- Closes a drone's battery pack for good, and gives the fingers something to pull.
- Datum: x = 0 centre line, y toward the tail, z from the ground.
- Tray below: ABS, 33 mm wide, y -9 to 63.2, with 1.0 mm walls and its rim at z 33.9. It is open at the rear over a latch and at the front for the pack's socket; these gaps in the rim are 18.2 and 9.3 mm wide.
- Latch tab: 16 mm wide, z 22.4 to 23.8, reaching y 69. Its end lifts 2.4 mm when pressed with about 5 N. In a parcel drop it must not take a blow from behind or from the side alone.
- The pack slides under a roof at z 35.1, into an opening 33.5 mm wide in the tail's face at y 63. The opening reaches z 37.2 and should look closed.
- The cell is 30 mm wide and lies from y -1.5 to 50.5; its top is at z 33.2. No user may open the pack.
- Yearly need: 100,000.

The pack must stay shut, so the lid is ABS like the tray and is welded to it ultrasonically. Ridges 0.5 mm wide and 0.3 mm high run over the middle of the tray's walls and melt into the joint. Short lips inside the side walls centre the lid before welding. Alone, though, they let it slip 0.4 mm back before they meet the tray's inner corners, which are rounded to 0.5 mm. That brings the middle of the front and rear ridges within 0.1 mm of the edge of their 1.0 mm walls, and part of each ridge hangs over. So two more lips, 1 mm deep, stand inside the rear wall, from x 10.5 to 14 on either side, and let it slip back only 0.05 mm.

The plate is 1.0 mm thick, which leaves 0.2 mm under the roof. Its front edge is chamfered to enter easily.

At the tail the lid turns down into a hood with walls that taper from 1.15 mm at the top to 0.93 mm at the foot, ending level with the latch's tab at y 69. A knock then lands on the hood as well as on the tab. An opening in its rear wall leaves 3.3 mm above the tab, more than the 2.4 mm that it lifts. The hood's upright face rises to z 36.9 and covers the gap above the pack.

Two ridges on top, 1.2 and 0.4 mm high, face the tab. Finger and thumb pinch the two together, which frees the latch and draws the pack in one move.

The part in build123d (millimetres):

```python
"""Battery lid."""

import math
from build123d import *

WALL = 1.0
DRAFT = 1.0
RIB_DRAFT = 0.6
LEAD_IN = 0.3
SPLIT = 37.2  # seam of top shell and lower body
TAIL = 63.0
CELL_L = 52.0
CELL_FRONT = -1.5
PACK_HALF, PACK_FRONT, PACK_REAR, PACK_Z, PACK_H = 16.5, -9.0, 64.5, 22.4, 11.5
PACK_TOP = PACK_Z + PACK_H
GRIP_END, GRIP_RIDGE = TAIL + 6, 0.8
LATCH_W = 16.0
LATCH_T = 1.4
LATCH_ROOM = 3.3
DIRECTOR_W, DIRECTOR_H = 0.5, 0.3  # energy director of the lid's weld
PACK_SOCKET_W = 9.0


def tan(degrees):
    return math.tan(math.radians(degrees))


def outline(corners, inset=0.0, z=0.0):
    """A closed wire through corners (x, y) or (x, y, radius), moved inward by inset."""
    spots, turns, edges = [Vector(c[0], c[1], z) for c in corners], [], []
    way = math.copysign(1, sum(a.X * b.Y - b.X * a.Y for a, b in zip(spots, spots[1:] + spots[:1])))
    for k, (p, corner) in enumerate(zip(spots, corners)):
        a, b = (p - spots[k - 1]).normalized(), (spots[(k + 1) % len(spots)] - p).normalized()
        turn = math.atan2(a.cross(b).Z, a.dot(b))
        p = p + Vector(-a.Y - b.Y, a.X + b.X) * (way * inset / (1 + a.dot(b)))
        r = max(corner[2] - inset * way * math.copysign(1, turn), 0.15) if corner[2:] else 0
        run = r * math.tan(abs(turn) / 2)
        turns.append((p - a * run, p + (b - a).normalized() * r * (1 / math.cos(turn / 2) - 1), p + b * run))
    for (start, middle, end), after in zip(turns, turns[1:] + turns[:1]):
        if (end - start).length > 1e-6:
            edges.append(Edge.make_three_point_arc(start, middle, end))
        if (after[0] - end).length > 1e-6:
            edges.append(Edge.make_line(end, after[0]))
    return Wire(edges)


def rect(x0, x1, y0, y1, r=0):
    return [(x, y, r) if r else (x, y) for x, y in ((x0, y0), (x1, y0), (x1, y1), (x0, y1))]


def centred(w, h, r=0, at=(0, 0)):
    return rect(at[0] - w / 2, at[0] + w / 2, at[1] - h / 2, at[1] + h / 2, r)


def prism(corners, z0, z1, draft=DRAFT, inset=0.0, lead=0.0, bevel=0.0):
    """A drafted prism that has its size at z0 and narrows toward z1. It starts lead before z0, and ends in a bevel."""
    way = math.copysign(1, z1 - z0)
    steps = [(z0 - way * lead, 0), *([(z1 - way * bevel, 0), (z1, bevel)] if bevel else [(z1, 0)])]
    return Solid.make_loft([outline(corners, inset + (z - z0) * way * tan(draft) + more, z) for z, more in steps], ruled=True)


def block(x0, x1, y0, y1, z0, z1):
    return Solid.make_box(abs(x1 - x0), abs(y1 - y0), abs(z1 - z0), Plane((min(x0, x1), min(y0, y1), min(z0, z1))))


def forward(solid):
    """Turns a solid that was drawn as seen from ahead: its y becomes z, and its z runs toward the nose."""
    return solid.rotate(Axis.X, 90)


def along_x(corners, x0, x1):
    """A prism between x0 and x1, with corners (y, z)."""
    return Plane.YZ * prism(corners, x0, x1, 0)


def along_y(corners, y0, y1):
    """A prism between y0 and y1, with corners (x, z)."""
    return forward(prism(corners, -y0, -y1, 0))


def both_sides(*solids, about=Plane.YZ):
    return [*solids, *(s.mirror(about) for s in solids)]


def energy_directors():
    """Ridges under the lid, over the middle of the case's walls. They are drawn as moulded, and melt into the weld."""
    ridge = lambda at: [(at - DIRECTOR_W / 2, PACK_TOP), (at + DIRECTOR_W / 2, PACK_TOP), (at, PACK_TOP - DIRECTOR_H)]
    front, rear = PACK_FRONT + WALL / 2, PACK_REAR - 1.3 - WALL / 2
    return both_sides(along_y(ridge(PACK_HALF - WALL / 2), front + 1, rear - 1), along_x(ridge(front), PACK_SOCKET_W / 2 + 1, PACK_HALF - 1.5), along_x(ridge(rear), LATCH_W / 2 + 2, PACK_HALF - 1.5))


top, front, half = PACK_TOP + WALL, PACK_REAR - 1.25, PACK_HALF - 0.3
with BuildPart() as lid:
    add(prism(rect(-PACK_HALF, PACK_HALF, PACK_FRONT, PACK_REAR - 0.6, 1.5), PACK_TOP, top))
    chamfer(lid.edges().group_by(Axis.Z)[-1].sort_by(Axis.Y)[0], LEAD_IN)
    # a hood, which fills the tail's opening and guards the latch's tab; its ridges and the tab are pinched to draw the pack out
    hood = [(-half, front), (half, front), (half, GRIP_END, 2), (-half, GRIP_END, 2)]
    add([prism(hood, PACK_TOP, top), prism(hood, PACK_TOP, PACK_Z + 0.3, RIB_DRAFT), prism(rect(-half, half, front, PACK_REAR), PACK_TOP, SPLIT - 0.3, RIB_DRAFT)])
    add(prism(rect(1.15 - half, half - 1.15, front - 2, GRIP_END - 1.15, 0.9), PACK_TOP, PACK_Z, -0.55), mode=Mode.SUBTRACT)
    add(prism(rect(-LATCH_W / 2 - 0.5, LATCH_W / 2 + 0.5, PACK_REAR, GRIP_END + 1), PACK_Z + LATCH_T + LATCH_ROOM, PACK_Z, -DRAFT), mode=Mode.SUBTRACT)
    add([prism(centred(2 * half - 5, WALL, at=(0, GRIP_END - back)), top, top + high) for back, high in ((0.6, 1.5 * GRIP_RIDGE), (2.7, GRIP_RIDGE / 2))])
    # lips that centre it between the side walls for ultrasonic welding, lips that stop it at the rear wall, and the energy directors
    inner = PACK_HALF - WALL - 0.05
    add(both_sides(*(block(inner - 0.9, inner, y0, y1, PACK_TOP - 1, PACK_TOP) for y0, y1 in ((PACK_FRONT + 1.6, CELL_FRONT - 1), (CELL_FRONT + CELL_L + 1, PACK_REAR - 3)))))
    rear = PACK_REAR - 1.3 - WALL - 0.05
    add(both_sides(block(LATCH_W / 2 + 2.5, LATCH_W / 2 + 6, rear - 0.9, rear, PACK_TOP - 1, PACK_TOP)))
    add(energy_directors())

result = lid.part
```
